Behind the bumper of a floor robot sits an infrared lamp with its receiver, looking forward for walls. Design the pane they look through. It should look dark from outside and let infrared pass.

Take the disc's centre on the floor as datum, front at -x. The opening is round-ended, 98.2 x 17.7 mm, centred at y = 0, z = 49, and cut straight along x. The ABS bumper is 2.5 mm thick there. Its outside is a gentle cone, radius 151.5 at z = 19.5 and 150.7 at z = 68.5, and the pane must lie flush with it. The sensor's board reaches x = -142.5, 16 mm to each side, at z = 45.5 to 47.1. The bumper and pane move 4 mm toward it when struck. Blows from furniture must not push the pane in. 100,000 a year.

Infrared and knocks together point to polycarbonate, tinted so that it blocks visible light and passes infrared. It is injection moulded.

The pane is 98 x 17.5 mm, 0.1 mm smaller than the opening all round. Its front follows the bumper's cone. The sides run straight along x, so it goes in from behind.

A flange 2.2 mm wider all round and 1.3 mm thick lies behind the bumper's wall, with 0.05 mm left for adhesive. The flange stops the pane from falling out forward, and the bond takes a push from outside. That bond is the part to test with knocks.

Pane and flange together would be 3.85 mm thick. I hollow the middle from behind to 2 mm, leaving a 1.8 mm border. This avoids a thick section that sinks, and keeps the pane clear of the sensor's board at full stroke.

The model, in OpenSCAD:

```openscad
// Front window. The origin is on the disc's axis, 49 mm above the floor; z points forward and y up.

$fn = 96;

SKIN = 2.5;
WALL = 2.0;
DISC_R = 151.5;
SHOULDER_R = 150.7;
SHOULDER_Z = 68.5;
BUMPER_Z = 19.5;
WINDOW_Z = 49.0;
WINDOW_H = 17.5;
FRONT_WINDOW = 98.0;
WINDOW_SPAN = [110.0, 160.0];

// The bumper's outside, or a body that lies so far inside it, with its axis along y.
module skin(sunk = 0) {
    rotate([-90, 0, 0])
        translate([0, 0, BUMPER_Z - WINDOW_Z])
            cylinder(h = SHOULDER_Z - 0.7 * sunk - BUMPER_Z,
                     r1 = DISC_R - sunk, r2 = SHOULDER_R - sunk, $fn = 720);
}

module window_slot(length, grow = 0) {
    translate([0, 0, WINDOW_SPAN[0]])
        linear_extrude(height = WINDOW_SPAN[1] - WINDOW_SPAN[0])
            hull()
                for (side = [-1, 1])
                    translate([side * (length - WINDOW_H) / 2, 0])
                        circle(r = WINDOW_H / 2 + grow);
}

// A tinted pane, flush with the bumper, with a flange behind it. Its z points the way that it looks.
module make_window(length) {
    difference() {
        union() {
            // pane
            intersection() {
                window_slot(length);
                skin();
            }
            // flange
            intersection() {
                window_slot(length, 2.2);
                skin(SKIN + 0.05);
            }
        }
        skin(SKIN + 1.35);
        // hollow
        intersection() {
            window_slot(length, -1.8);
            skin(WALL);
        }
    }
}

make_window(FRONT_WINDOW);
```
